When motor or hand crank stops halfway, a breaker's charging gear must not run back. A pawl will hold it; design the toothed wheel for that pawl. Distances count from the wheel's left face, against which a 19 mm spacer stands.

The wheel sits on a 14.95 mm shaft, and a 5 mm cross pin passes through the shaft 12.9 mm from that face. The next wheel begins at 26.7 mm.

The pawl covers the first 7.7 mm. Its pivot lies 26.3 mm to the left of the axis and 22 mm below it, seen from the right end. From there its nose reaches to just under the axis and rises to 16.15 mm below it; the nose's corner is rounded by 1.3 mm. Seen the same way, the shaft must turn freely anticlockwise only.

The spring turns back with 48 N m at its crank, which is 10.9 N m here. The shaft makes 4.4 turns at each of 10,000 chargings. It runs indoors, and we need 1,500 wheels a year.

Wear decides the material. With 16 teeth the pawl drops 16 x 4.4 x 10,000 = 704,000 times, so the wheel is 16MnCr5, case-hardened to 58 HRC at the teeth only, since the hub is reamed with the shaft. It is turned, its teeth are milled, and the bore is ground after hardening.

Sixteen teeth let the shaft turn back by 22.5 degrees at most, which is 5.1 degrees at the spring's crank.

Each tooth has a radial face from 16 to 20 mm radius, turned toward the pawl, and a long slope behind it that lifts the pawl as the shaft runs on. The root is rounded by 1.3 mm like the pawl's nose. That leaves about 1.5 mm of flat contact. At 19 mm radius, 10.9 N m makes about 570 N, or 570 / (1.5 x 7.7) = 49 MPa.

The toothed part is 7.94 mm wide. A 30 mm hub, 10 mm long, puts the pin's hole beside the teeth, where it doesn't weaken them. The whole is 17.9 mm long. The 15 mm bore has a lead-in at both ends, and the wheel is phosphated.

CAD program (build123d, mm):

```python
"""Ratchet."""

from math import cos, radians, sin, tan
from build123d import *

def polar(radius, angle, centre=(0, 0)):
    return centre[0] + radius * cos(radians(angle)), centre[1] + radius * sin(radians(angle))


CENTRE = (0, 0)
T_PAWL = 7.94
LEAD_IN = 0.5
COUNTER_BEARING = (15, 32, 9)
GEAR_HUB = 10
RATCHET_R = 20
RATCHET_TEETH = 16
RATCHET_DEPTH = 4
RATCHET_ROOT = 1.3
THROUGH = 1000


def outline(*corners):
    """A face within corners (u, v) or (u, v, radius)."""
    turns = []
    for before, corner, after in zip(corners[-1:] + corners[:-1], corners, corners[1:] + corners[:1]):
        point = Vector(corner[:2])
        if len(corner) == 2 or not corner[2]:
            turns.append([point])
            continue
        back, on = (Vector(before[:2]) - point).normalized(), (Vector(after[:2]) - point).normalized()
        half = radians(back.get_angle(on)) / 2
        run, rise = corner[2] / tan(half), corner[2] / sin(half) - corner[2]
        turns.append([point + back * run, point + (back + on).normalized() * rise, point + on * run])
    edges = []
    for turn, following in zip(turns, turns[1:] + turns[:1]):
        if len(turn) == 3:
            edges.append(Edge.make_three_point_arc(*turn))
        if (following[0] - turn[-1]).length > 1e-6:
            edges.append(Edge.make_line(turn[-1], following[0]))
    return Face(Wire(edges))


def disc(diameter, centre=CENTRE):
    return Face(Wire.make_circle(diameter / 2, Plane((*centre, 0))))


def pad(faces, start, end, plane=Plane.XY, mode=Mode.ADD):
    """Sketches faces on a main plane and extrudes them between two values of the third coordinate."""
    way = Vector([abs(value) for value in plane.z_dir])
    with BuildSketch(Plane(way * min(start, end), plane.x_dir, plane.z_dir)) as profile:
        for face in faces if isinstance(faces, list) else [faces]:
            add(face)
    extrude(profile.sketch, abs(end - start), dir=way, mode=mode)


def pocket(faces, start=-THROUGH, end=THROUGH, plane=Plane.XY):
    pad(faces, start, end, plane, Mode.SUBTRACT)


def drill(diameter, centres=(CENTRE,), start=-THROUGH, end=THROUGH, plane=Plane.XY):
    pocket(Sketch([disc(diameter, centre) for centre in centres]), start, end, plane)


def spin(face, mode=Mode.ADD, plane=Plane.XZ):
    """Revolves a section in (radius, height) about the plane's upright axis."""
    with BuildSketch(plane) as profile:
        add(face)
    revolve(profile.sketch, Axis(plane.origin, plane.y_dir), mode=mode)


def fit_bore(diameter, start, end, centre=CENTRE, along=Axis.Z, lead=LEAD_IN):
    """A reamed or bored hole along z or x, with a lead-in at both mouths."""
    radius = diameter / 2
    plane = Plane((*centre, 0), (1, 0, 0), (0, -1, 0)) if along == Axis.Z else Plane((0, *centre), (0, 1, 0), (0, 0, -1))
    spin(outline((0, start), (radius + lead, start), (radius, start + lead), (radius, end - lead), (radius + lead, end), (0, end)), Mode.SUBTRACT, plane)


def hub_section(width, bore):
    return outline(CENTRE, (bore + 0.9, 0), (bore + 0.9, width), (bore, width, 0.8), (bore, width + GEAR_HUB - 0.5), (bore - 0.5, width + GEAR_HUB), (0, width + GEAR_HUB))


def hubbed(profile, width, bore, pin):
    """A toothed wheel with a hub for a cross pin."""
    with BuildPart() as wheel:
        pad(profile, 0, width)
        spin(hub_section(width, bore))
        fit_bore(bore, 0, width + GEAR_HUB)
        drill(pin, [(0, width + GEAR_HUB / 2)], plane=Plane.XZ)
    return wheel.part


corners = [(*polar(radius, 360 * k / RATCHET_TEETH), root) for k in range(RATCHET_TEETH) for radius, root in ((RATCHET_R - RATCHET_DEPTH, RATCHET_ROOT), (RATCHET_R, 0))]

result = hubbed(outline(*corners), T_PAWL, COUNTER_BEARING[0], 5)
```
